Design the driven wheel of a robot's waist drive. It turns the hollow input shaft of a 32.54:1 reducer, with cables passing through the middle.

- Pinion: 24 teeth, module 2, 20°, 110 mm from the shaft's axis. Measured from the shaft's flange face, its teeth reach from -2 to 16 mm.
- Shaft: 96 mm flange, 66 mm spigot above it, six M6 threads on an 82 mm circle.
- The wheel turns in a greased chamber of 182 mm bore.
- Load: the waist peaks at 1,225 N m; speed is about 810 rpm, with constant reversing.
- Play in the mesh shows at the tool. It may add no more than 0.1 mm in total at 1.4 m from the waist axis; the pinion's teeth are thinned by 0.08 mm.
- 300 a year.

Centre distance and pinion fix the tooth count: 2 × 110/2 - 24 = 86. The tip circle is then 176 mm, which leaves 3 mm all round in the chamber.

The tooth force is modest: 1,225/32.54 = 37.6 N m, or 438 N at 86 mm. A 14 mm face is ample, and it stays 2 mm inside the pinion's face at both ends. Constant reversing makes wear the concern, so I use 16MnCr5, hobbed and case-hardened.

Thinning these teeth by 0.08 mm as well gives 0.16 mm of play in the mesh. At the tool that is 0.16/86/32.54 × 1,400 = 0.08 mm, within the limit.

The wheel is a plain ring with no hub. Its 66 mm bore is ground after hardening, to centre it on the spigot, and six 6.6 mm holes take the screws.

The part in CadQuery (millimetres):

```python
"""Centre gear. ."""

from math import acos, cos, degrees, pi, radians, sin, tan
import cadquery as cq

LEAD_IN = 0.5
MODULE = 2
GEAR_TEETH = 86
BACKLASH = 0.08
GEAR_WIDE = 14
GEAR_BORE = 66
SCREW_CIRCLE = 82
SCREW_CLEARANCE = 6.6


def polar(radius, angle):
    return radius * cos(radians(angle)), radius * sin(radians(angle))


def involute_wheel(teeth):
    """Outline of a 20 degree spur gear with a tooth on +x."""
    pitch = MODULE * teeth / 2
    base, tip, root = pitch * cos(radians(20)), pitch + MODULE, pitch - 1.25 * MODULE

    def half_tooth(r):
        pressure = acos(min(base / r, 1))
        return degrees((pi * MODULE / 2 - BACKLASH) / (2 * pitch) + tan(radians(20)) - radians(20) - tan(pressure) + pressure)

    radii = [root + (tip - root) * k / 5 for k in range(6)]
    step = 360 / teeth
    wheel = cq.Workplane("XY").moveTo(*polar(root, -half_tooth(root)))
    for k in range(teeth):
        middle = 360 * k / teeth
        rising = [polar(r, middle - half_tooth(r)) for r in radii]
        falling = [polar(r, middle + half_tooth(r)) for r in reversed(radii)]
        wheel = (
            wheel.spline(rising[1:], includeCurrent=True)
            .threePointArc(polar(tip, middle), falling[0])
            .spline(falling[1:], includeCurrent=True)
            .threePointArc(polar(root, middle + step / 2), polar(root, middle + step - half_tooth(root)))
        )
    return wheel.close()


# Turned envelope: the lead-in cones run out past the tooth tips
tip = MODULE * (GEAR_TEETH + 2) / 2
bore = GEAR_BORE / 2
envelope = (
    cq.Workplane("XZ")
    .polyline([
        (tip - LEAD_IN, 0),
        (tip + 1, LEAD_IN + 1),
        (tip + 1, GEAR_WIDE - LEAD_IN - 1),
        (tip - LEAD_IN, GEAR_WIDE),
        (bore + LEAD_IN, GEAR_WIDE),
        (bore, GEAR_WIDE - LEAD_IN),
        (bore, LEAD_IN),
        (bore + LEAD_IN, 0),
    ])
    .close()
    .revolve(360, (0, 0), (0, 1))
)

gear = involute_wheel(GEAR_TEETH).extrude(GEAR_WIDE).intersect(envelope)

result = (
    gear.faces(">Z")
    .workplane(origin=(0, 0, GEAR_WIDE))
    .polarArray(SCREW_CIRCLE / 2, 0, 360, 6)
    .hole(SCREW_CLEARANCE)
)
```
